Above a robot's six lockers lies a low roof space with its electronics. Design the sheet between them.

From the cabinet's middle (x along it, y toward the back); underside 1,040 above the ground:
- Side walls at x ±283.5, a front edge at y -201 and a back wall at y 192. All may be fixed up to 1,058.
- A hinge post outside each side wall, y -201 to -126. Two 4 mm rivets, at y -189 and -174 and 1,051 up, tie it through the wall to this sheet, against a push on an open door.
- The top doors' foam seals, which press on the front edge from 1,048 to 1,054.
- Two latch-channel walls below, with tabs within x ±22.
- Three roof beams, 460 long, on top at y -150, 84 and 166. They pass down 50 N from a parcel on the roof.
- A screen's pedestal, with feet at x ±62 to ±86, y -52 to 24.
- Two electronic units, up to 130 x 84, on plates 168 square at x ±168, y -20. They must come down through the top lockers for service; plate screws M4 on 152 x 152.
- Cables rise at y 124 and -80, on the middle line.
- 300 a year.

The lockers need a smooth underside, so everything that stiffens this sheet points up. I make it a shallow tray of 1.5 mm aluminium, laser cut, with an 18 mm flange bent up on all four sides. The flanges give the walls a face to be riveted to, up to 1,058. They stop short at the corners, which then need no welding.

Each electronic unit gets an opening 140 square. A 130 x 84 unit passes, and the 168 plate still laps the edge by 14 all round, so it closes the hole from below. Clinch nuts take the M4 screws there, because nobody can hold a loose nut in the roof space.

Two 30 mm holes on the middle line pass the cables, with room for grommets. The beams and the pedestal spread their loads, so the sheet needs no more thickness. Rivet holes are 3.3, and 4.1 under the pedestal and at the hinge posts.

The part in CadQuery (millimetres):

```python
"""Ceiling."""

import cadquery as cq

LINER = 1.52
BEND_RADIUS = 1.6
SKIN = 3
CLINCH = {4: (5.4, 7.9, 2)}  # self-clinching nuts: hole, body, height
RIVET_D = 3.2
BIG_RIVET_D = 4
RIVET_PLAY = 0.1
DECK_TRUNK_Y = 124
RISER_D = 30
CABINET_X = 300
WALL_GAP = 12
WALL_OUT = CABINET_X - SKIN - WALL_GAP
WALL_IN = WALL_OUT - LINER
POST_RIVET_YS = (-189, -174)
FRONT_Y, BACK_Y, CHANNEL_X = -201, 192, 20
DIVIDER_X = CHANNEL_X + LINER
LIP, RIVET_DROP, RIVET_PITCH = 18, 11, 140
LOCKER_Y, LOCKER_DEPTH = (FRONT_Y + BACK_Y) / 2, BACK_Y - FRONT_Y
CEILING_Z = 1040
DIVIDER_TABS = (-135, 50)
RISER_Y = DECK_TRUNK_Y
LEAD_RISER_Y = -80
BEAM_YS = (-150, 84, 166)
TRAY_X = 168
TRAY_Y = -20
TRAY_OPENING = 140
TRAY_PITCH = 152
BOTH = (-1, 1)

SETBACK = BEND_RADIUS + LINER
CORNER = 0.5
SHELF_X = (DIVIDER_X + WALL_IN) / 2
RIVET_YS = (LOCKER_Y - RIVET_PITCH, LOCKER_Y, LOCKER_Y + RIVET_PITCH)
DIVIDER_RIVETS = [(side * (DIVIDER_X - RIVET_DROP), y) for side in BOTH for y in DIVIDER_TABS]
BACK_RIVETS = [(side * SHELF_X + x, 0) for side in BOTH for x in (-100, 100)]
PEDESTAL_X, PEDESTAL_FOOT, PEDESTAL_Y, PEDESTAL_L = 62, 24, -14, 76
PEDESTAL_RIVETS = [
    (i * (2 * PEDESTAL_X + PEDESTAL_FOOT + 2) / 2, PEDESTAL_Y + j * (PEDESTAL_L - 26) / 2)
    for i in BOTH for j in BOTH
]
BEAM_RIVETS = [(x, y + way * 10) for y, way in zip(BEAM_YS, (-1, -1, 1)) for x in (-200, -70, 70, 200)]
TRAY_SCREWS = [
    (side * TRAY_X + i * TRAY_PITCH / 2, TRAY_Y + j * TRAY_PITCH / 2)
    for side in BOTH for i in BOTH for j in BOTH
]


def channel(plane, width, length):
    """A level sheet with a flange bent up along both sides."""
    x = width / 2
    return (
        cq.Workplane(plane, origin=(0, LOCKER_Y, CEILING_Z))
        .moveTo(-x, LIP)
        .lineTo(-x, SETBACK)
        .tangentArcPoint((SETBACK, -SETBACK))
        .lineTo(x - SETBACK, 0)
        .tangentArcPoint((SETBACK, SETBACK))
        .lineTo(x, LIP)
        .lineTo(x - LINER, LIP)
        .lineTo(x - LINER, SETBACK)
        .tangentArcPoint((-BEND_RADIUS, -BEND_RADIUS))
        .lineTo(SETBACK - x, LINER)
        .tangentArcPoint((-BEND_RADIUS, BEND_RADIUS))
        .lineTo(LINER - x, LIP)
        .close()
        .extrude(length / 2, both=True)
    )


# Sheet with four flanges, which stop short of the corners
base_x, base_y = 2 * (WALL_IN - SETBACK), LOCKER_DEPTH - 2 * SETBACK
ceiling = (
    cq.Workplane("XY", origin=(0, LOCKER_Y, CEILING_Z))
    .rect(base_x, base_y)
    .extrude(LINER)
    .union(channel("YZ", LOCKER_DEPTH, base_x - 2 * CORNER))
    .union(channel("XZ", 2 * WALL_IN, base_y - 2 * CORNER))
)

# Rivet holes in the side flanges
ceiling = (
    ceiling.copyWorkplane(cq.Workplane("YZ", origin=(WALL_OUT, 0, CEILING_Z + RIVET_DROP)))
    .pushPoints([(y, 0) for y in RIVET_YS])
    .hole(RIVET_D + RIVET_PLAY)
    .pushPoints([(y, 0) for y in POST_RIVET_YS])
    .hole(BIG_RIVET_D + RIVET_PLAY)
)

# Rivet holes in the back flange
ceiling = (
    ceiling.copyWorkplane(cq.Workplane("XZ", origin=(0, LOCKER_Y, CEILING_Z + RIVET_DROP)))
    .pushPoints(BACK_RIVETS)
    .hole(RIVET_D + RIVET_PLAY)
)

# Rivets, risers and clinched nuts in the sheet
ceiling = (
    ceiling.copyWorkplane(cq.Workplane("XY", origin=(0, 0, CEILING_Z + LIP)))
    .pushPoints(DIVIDER_RIVETS + BEAM_RIVETS)
    .hole(RIVET_D + RIVET_PLAY)
    .pushPoints(PEDESTAL_RIVETS)
    .hole(BIG_RIVET_D + RIVET_PLAY)
    .pushPoints([(0, RISER_Y), (0, LEAD_RISER_Y)])
    .hole(RISER_D)
    .pushPoints(TRAY_SCREWS)
    .hole(CLINCH[4][0])
)

# Openings over the lock board and the router
openings = (
    cq.Workplane("XY", origin=(0, TRAY_Y, CEILING_Z - LINER))
    .pushPoints([(side * TRAY_X, 0) for side in BOTH])
    .rect(TRAY_OPENING, TRAY_OPENING)
    .extrude(3 * LINER)
    .edges("|Z")
    .fillet(10)
)

result = ceiling.cut(openings)
```
